This is the bed of one base rail of a bench-top gantry. It carries a guide rail and a toothed belt; 600 are needed a year, for dry indoor use.

Datum: middle of the underside; x across, y along, z up.

- Length 780 mm, bolted to a flat bench with M5 screws.
- Guide rail 15 mm wide, 760 long, centred at x = -28 on a true seat at z = 8, with M4 screws every 60 mm.
- Belt centred at x = 20, z = 24. Its idler's flanges are 30 mm in diameter. The idler's carrier slides on a face at z = 9, near either end, as one rail is turned end for end.
- Carriage body 89 mm wide; its wings reach out over this part's sides from z = 42.
- End plates: M4 at x = ±34, z = 4.5.
- Left side, x = -50: M3 pairs 19 mm apart for switches about y = -216 and 300, z = 17.5; M4 studs at y = -140, 50 and 240, z = 15.
- Load: about 130 N down from the moving bridge.

A constant section 780 mm long, 600 times a year, suits an extrusion in 6063-T6. The floor is 6 mm thick and the walls 3 mm, rising to z = 41, so the carriage's wings clear them by 1 mm. An inward lip stiffens each wall and still leaves 1 mm beside the carriage.

Two pads rise to z = 9. On the guide side the pad is milled to 8 mm, which gives a true seat and leaves a 1 mm shoulder to push the rail against. The pads also give the M4 threads in the ends enough metal, which a 6 mm floor would not.

An idler flange 30 mm across, centred at z = 24, would just touch the other pad, so that pad is milled down to 7 mm beneath the belt. It keeps its full height at the ends, where the idler's carrier slides.

Two rows of five counterbored M5 holes lie between guide and belt, where a key reaches them from above.

CAD program (CadQuery, mm):

```python
"""X profile."""

import math
import cadquery as cq

PITCH = {4: 0.7}
CLEARANCE = {5: 5.5}
COUNTERBORE = {5: 9.5}
RUN_OUT = 3  # pitches of tap drill under a blind thread
DIE_R = 0.4


def pair(half):
    return -half, half


def row(count, pitch, middle=0):
    return [middle + (k - (count - 1) / 2) * pitch for k in range(count)]


def both(half):
    """A symmetric outline from its right half."""
    return half + [(-x, y) for x, y in reversed(half)]


LOW_15_WIDTH, LOW_15_PITCH = 15, 60
SWITCH_HOLES = 19
WIDE = 100
WALL, WALL_TOP, LIP, LIP_TOP, HEEL = 3, 36, 4.5, 41, 6
FLOOR, PAD_TOP, SEAT = 6, 9, 8  # both pads are extruded to PAD_TOP, and the guide's is milled to SEAT
WIDE_PAD = (19, 38)
END_SCREW_Z = 4.5
WIDE_END_SCREW = 34


def profile_section(width, pad):
    h = width / 2
    return both([(h - HEEL, 0), (h, HEEL), (h, WALL_TOP), (h - WALL, LIP_TOP), (h - LIP, LIP_TOP), (h - LIP, LIP_TOP - 2.5), (h - WALL, WALL_TOP - 0.5),
                 (h - WALL, FLOOR + 1.5), (h - LIP, FLOOR), (pad[1], FLOOR), (pad[1], PAD_TOP), (pad[0], PAD_TOP), (pad[0], FLOOR)])


WIDE_PROFILE = profile_section(WIDE, WIDE_PAD)
MOUNT_SINK = 2.5

X_LENGTH = 780
END_T = 10
X_MIDDLE = END_T + X_LENGTH / 2
X_AT, X_RANGE = 435, (-255, 245)
X_RAIL_X = -28
X_RAIL_L = 760
FLAG_W, X_FLAG_Y, SWITCH_Z, OVERRUN = 14, 12, 17.5, 1  # a switch trips OVERRUN past the end of the range
X_SWITCHES = [X_AT + X_FLAG_Y + end + math.copysign(FLAG_W / 2 + OVERRUN, end) for end in X_RANGE]  # 4 before the buffers
TRAY_TABS, TRAY_SCREW_Z = row(3, 190, 450), 15
END_THREAD, END_DEPTH = 4, 12
END_DRILL = END_THREAD - PITCH[END_THREAD]
END_DRILL_DEPTH = END_DEPTH + RUN_OUT * PITCH[END_THREAD]

profile = (
    cq.Workplane("XZ")
    .polyline(WIDE_PROFILE)
    .close()
    .extrude(X_LENGTH / 2, both=True)
    .edges(">Z and |Y")
    .fillet(DIE_R)
)

# leaves the rail's shoulder
seat_x0, seat_x1 = -WIDE_PAD[1] - 1, X_RAIL_X + LOW_15_WIDTH / 2
rail_seat = (
    cq.Workplane("XY", origin=((seat_x0 + seat_x1) / 2, 0, SEAT))
    .rect(seat_x1 - seat_x0, X_LENGTH)
    .extrude(PAD_TOP - SEAT)
)

# in the other pad: the idler's flange runs 2 above its floor and the belt 3
BELT_X0, BELT_X1, BELT_HALF, BELT_R, BELT_RELIEF_Z = 11, 31.5, 355, 6.5, 7
belt_relief = (
    cq.Workplane("XY", origin=((BELT_X0 + BELT_X1) / 2, 0, BELT_RELIEF_Z))
    .rect(BELT_X1 - BELT_X0, 2 * BELT_HALF)
    .extrude(PAD_TOP - BELT_RELIEF_Z)
    .edges("|Z")
    .fillet(BELT_R)
)

profile = profile.cut(rail_seat).cut(belt_relief)

# rail threads
profile = (
    profile.copyWorkplane(cq.Workplane("XY", origin=(X_RAIL_X, 0, SEAT)))
    .rarray(1, LOW_15_PITCH, 1, int((X_RAIL_L - 20) // LOW_15_PITCH) + 1)
    .hole(4, SEAT)
)

# bench holes: a key reaches them between guide and belt
profile = (
    profile.copyWorkplane(cq.Workplane("XY", origin=(0, 0, FLOOR)))
    .pushPoints([(x, y) for x in (-13, 6) for y in row(5, 150)])
    .cboreHole(CLEARANCE[5], COUNTERBORE[5], MOUNT_SINK, FLOOR)
)

# switch threads and tray holes in the left wall
left = cq.Workplane("ZY", origin=(-WIDE / 2, 0, 0))
profile = (
    profile.copyWorkplane(left)
    .pushPoints([(SWITCH_Z, y - X_MIDDLE + d) for y in X_SWITCHES for d in pair(SWITCH_HOLES / 2)])
    .hole(3, WALL)
    .copyWorkplane(left)
    .pushPoints([(TRAY_SCREW_Z, y - X_MIDDLE) for y in TRAY_TABS])
    .hole(4, WALL)
)

# end threads, each with its tap drill below
profile = (
    profile.copyWorkplane(cq.Workplane("XZ", origin=(0, -X_LENGTH / 2, 0)))
    .pushPoints([(x, END_SCREW_Z) for x in pair(WIDE_END_SCREW)])
    .cboreHole(END_DRILL, END_THREAD, END_DEPTH, END_DRILL_DEPTH)
    .copyWorkplane(cq.Workplane("ZX", origin=(0, X_LENGTH / 2, 0)))
    .pushPoints([(END_SCREW_Z, x) for x in pair(WIDE_END_SCREW)])
    .cboreHole(END_DRILL, END_THREAD, END_DEPTH, END_DRILL_DEPTH)
)

result = profile
```
